Locks a drone's folding arm open, by hand. Datum: x runs outward along the arm's axis, y toward the fold hinge at (0, 20), z along the hinge.

- Pivot: a 6 mm pin at (16, -26), between two ears 22 mm apart.
- Arm root, which carries these ears: its heel stops against the catch pin at x = -14. The gap between the ears ends at x = 26; from there outward the root's underside lies at y = -31 to -29.
- Catch: an 8 mm steel pin at (-18, -26), fixed to the frame. It must be held against 750 N along x, without play, also after wear.
- The latch must snap over the catch as the arm opens, and free it within 12° of turn.
- Spring: 9 mm outside, at x = 58, from the arm at y = -27.5 to the lever at y = -45.
- An M6 thumb screw at x = 36 pushes on the arm at y = -30 to block the lever.
- A magnetic switch ends at (-31, -27.7), 12 mm above or below mid-plane, depending on the corner. Magnet: 6 x 3 mm.
- Room: x -45 to 100, y down to -65.
- Dust and spray; 2,000 a year, one design for all corners.

Play is the main problem, so the hook's face is an 8° wedge. The spring and then the thumb screw push it further onto the pin, and 2.2 mm of spare travel takes up tolerance and wear. At 8° friction should keep it from backing out. The hook's sloped nose rides over the pin as the arm opens.

The pull acts at y = -26, while the bar between hook and pivot lies from y = -41 to -32.2. That 8.8 x 21.6 mm section sees about 32 MPa from bending and tension together, low for 6061-T6. The lever is milled from flat bar, half its height from each side, and anodised, because the wedge rubs on steel.

At 21.6 mm wide it has 0.4 mm of room between the ears. A boss gives the thumb screw about 10 mm of thread. The tail runs to x = 85 for the thumb, with a shallow seat for the spring. Both faces have a magnet pocket, so one lever serves every corner.

CAD program (build123d, mm):

```python
"""Latch lever. The hook rides over the catch pin as the arm opens, and its self-locking wedge draws the root's heel onto the pin.
The lock screw then drives the wedge tight and blocks the tail; with it backed off, a thumb lifts the hook.
With the arm folded, the heel beside the pivot meets the root and keeps the spring seated."""

import math
from build123d import *

ROOT_GAP = 22
ROOT_X = (26, 42, 108)
CATCH, CATCH_D, HOOK_WEDGE, HOOK_TAKE_UP = (-18, -26), 8, 8, 2.2  # the wedge's angle, and its spare travel for tolerance and wear
LATCH_PIVOT = (16, -26)
LATCH_PIN_D = 6
LOCK_SCREW = (36, -30)
LOCK_BOSS = -53
SPRING_X, SPRING_Y, SPRING_D = 58, (-27.5, -45), 9
LOCK_MAGNET = (-30, -30)
Y = Vector(0, 1, 0)
Z = Vector(0, 0, 1)
CUT = Mode.SUBTRACT
PITCH = {3: 0.5, 4: 0.7, 5: 0.8, 6: 1, 8: 1.25, 10: 1.5}


def outline(corners):
    """A face from corners (x, y) or (x, y, radius)."""
    with BuildSketch() as sketch:
        with BuildLine():
            Polyline(*[c[:2] for c in corners], close=True)
        make_face()
        for x, y, radius in (c for c in corners if len(c) > 2):
            fillet(sketch.vertices().sort_by_distance((x, y, 0))[0], radius)
    return sketch.sketch.face()


def prism(corners, start, end, plane=Plane.XY):
    return Solid.extrude(plane.offset(start) * outline(corners), plane.z_dir * (end - start))


def turned(corners):
    """A solid of revolution about z from corners (r, z) or (r, z, radius)."""
    return Solid.revolve(Plane.XZ * outline(corners), 360, Axis.Z)


def facing(at, z):
    """A place whose z points along the given way."""
    return Plane(at, z_dir=z).location


def hole(at, along, d, depth, **more):
    """A drilled hole, depth to its full diameter. More: flat (no point), countersink, ream, tap and tap_depth."""
    return dict(at=tuple(at), along=tuple(along), d=d, depth=depth, **more)


def tapped(at, along, m, length, depth=None):
    return hole(at, along, round(m - PITCH[m] + 0.01, 1), depth or length + 3 * PITCH[m], tap=m, tap_depth=length)


def drills(holes):
    """What the drills and taps take out."""
    cutters = []
    for h in holes:
        r, thread, depth = h["d"] / 2, h.get("tap_depth", 0), h["depth"]
        mouth = [(h["tap"] / 2, 0), (h["tap"] / 2, thread)] + [(r, thread)] * (thread < depth) if thread else [(r, 0)]
        if "countersink" in h:
            mouth = [(h["countersink"] / 2, 0), (r, h["countersink"] / 2 - r)]
        cutters.append(facing(h["at"], h["along"]) * turned([(0, 0), *mouth, (r, depth), (0, depth + (0 if h.get("flat") else 0.6 * r))]))
    return cutters


LEVER_W = ROOT_GAP - 0.4
LEVER_HOLES = [hole((*LATCH_PIVOT, LEVER_W / 2), -Z, LATCH_PIN_D + 0.03, LEVER_W, ream=True), *(hole((*LOCK_MAGNET, z * LEVER_W / 2), Z * -z, 6.1, 3, flat=True) for z in (1, -1))]
LEVER_SIDE_HOLES = [hole((SPRING_X, SPRING_Y[1] + 1.5, 0), -Y, SPRING_D + 1, 1.5, flat=True), tapped((LOCK_SCREW[0], LOCK_BOSS, 0), Y, 6, 15)]

wedge, under, tail = math.radians(HOOK_WEDGE), CATCH[1] - CATCH_D / 2 - HOOK_TAKE_UP, SPRING_Y[1] + 1.5
hook = lambda y, radius: (CATCH[0] - CATCH_D / 2 / math.cos(wedge) - (y - CATCH[1]) * math.tan(wedge), y, radius)
with BuildPart() as lever:
    add(prism([hook(-22.5, 0.5), (-35, -25.5, 1), (-35, -41, 4), (12, -41, 12), (26, LOCK_BOSS, 4), (46, LOCK_BOSS, 4), (56, tail - 5, 12), (85, tail - 5, 3), (85, tail, 1), (36, tail, 8), (22.5, -34, 5),
               (ROOT_X[0] - 0.5, -18, 1), (9.5, -18, 6), (4, under, 5), hook(under, 3.3)], -LEVER_W / 2, LEVER_W / 2))
    add(drills(LEVER_HOLES + LEVER_SIDE_HOLES), mode=CUT)

result = lever.part
```
